- Joins a two-fingered claw to the hollow spindle that turns it. For cleaning, this joint must come apart by hand.
- Datum: the spindle's shoulder, on its axis; x runs across the fingers.
- Spindle: 19.95 mm, 22 mm long below a shoulder of 23 mm, whose edge has a 0.5 mm chamfer. At -x it has a key, 3 mm wide and 14 mm long, standing to 11.2 mm from the axis, centred 11 mm down. At +x, 14 mm down, a rounded notch 5.2 mm high is cut to 7.95 mm from the axis.
- Claw plates: two, 3 mm thick, with 4.5 mm holes at x = ±21, 9 mm down, and 5.5 mm holes at x = 10.5, 14 mm down. Fingers 24.4 mm wide swing between them.
- A moving crosshead comes within 30 mm of the shoulder.
- Loads: 6.5 N m about the axis; 1,850 N against the shoulder; 1,040 N off the spindle; 98 N across the axis, 220 mm below the shoulder.
- Outdoors. 100 a year.

Gripping presses the hub against the spindle's shoulder: 1,850 N on the 32.3 mm² left between the chamfers and beside the keyway is 57 MPa, well within 7075. Torque goes through the key: 650 N on 1.2 × 11 mm, about 49 MPa. The bore takes the tipping, with about 13 MPa. Only the pull off the spindle is left for the fastener.

That is a thumb screw whose plain shank lies in the spindle's notch, like a cotter. Its hole, 5.2 mm and then M5, crosses the edge of the 20 mm bore, and is therefore drilled before the bore. Otherwise the drill would wander into the gap.

The block is 25 mm thick, which leaves the fingers 0.3 mm on each side, and 22 mm high, so it ends flush with the spindle and clear of the crosshead. Its 52 mm width leaves 3 mm of metal outside the M4 threads for the plates.

It is milled from bar, and the keyway is broached.

The model, in CadQuery:

```python
"""Claw hub. A key takes the torque; the plain shank of the thumb screw, in the spindle's notch, only keeps the hub on.
The origin lies on the spindle's axis, 78 mm above its shoulder; y runs up the axis."""

import cadquery as cq

LEAD_IN = 0.5
CAP_Z = -77
SPINDLE_D = 20
SPINDLE_NOSE = -100
KEY = (3, 3, 14)
KEYWAY_TO = 11.4
HUB_TOP, HUB_L, HUB_T, HUB_SCREW, COTTER = CAP_Z - 1, 52, 25, (21, -87), (10.5, -92)
HUB_H = HUB_TOP - SPINDLE_NOSE

# The block, with its bore for the spindle
hub = (
    cq.Workplane("XY", origin=(0, SPINDLE_NOSE, 0))
    .box(HUB_L, HUB_H, HUB_T, centered=(True, False, True))
    .edges("|Z").edges("<Y").fillet(6)
    .edges("|Z").edges(">Y").fillet(3)
    .faces(">Y").workplane(origin=(0, 0, 0)).hole(SPINDLE_D)
    .faces(">Y").edges("%CIRCLE").chamfer(LEAD_IN)
)

keyway = cq.Workplane("XY", origin=(-KEYWAY_TO, SPINDLE_NOSE, 0)).box(
    KEYWAY_TO, HUB_H, KEY[0], centered=(False, False, True)
)

# The thumb screw's clearance hole, with the drill's point
COTTER_D, COTTER_DEPTH = 5.2, HUB_T / 2 + 6
clearance = (
    cq.Workplane("XZ", origin=(*COTTER, HUB_T / 2))
    .polyline([
        (0, 0),
        (COTTER_D / 2, 0),
        (COTTER_D / 2, -COTTER_DEPTH),
        (0, -COTTER_DEPTH - 0.3 * COTTER_D),
    ])
    .close()
    .revolve(360, (0, 0), (0, 1))
)

# Threads are cut at their major diameter
result = (
    hub.cut(keyway)
    .cut(clearance)
    .faces(">Z").workplane(origin=(0, 0, 0))
    .pushPoints([(side * HUB_SCREW[0], HUB_SCREW[1]) for side in (-1, 1)])
    .hole(4)
    .faces(">Z").workplane(origin=(0, 0, 0))
    .pushPoints([COTTER])
    .hole(5)
)
```
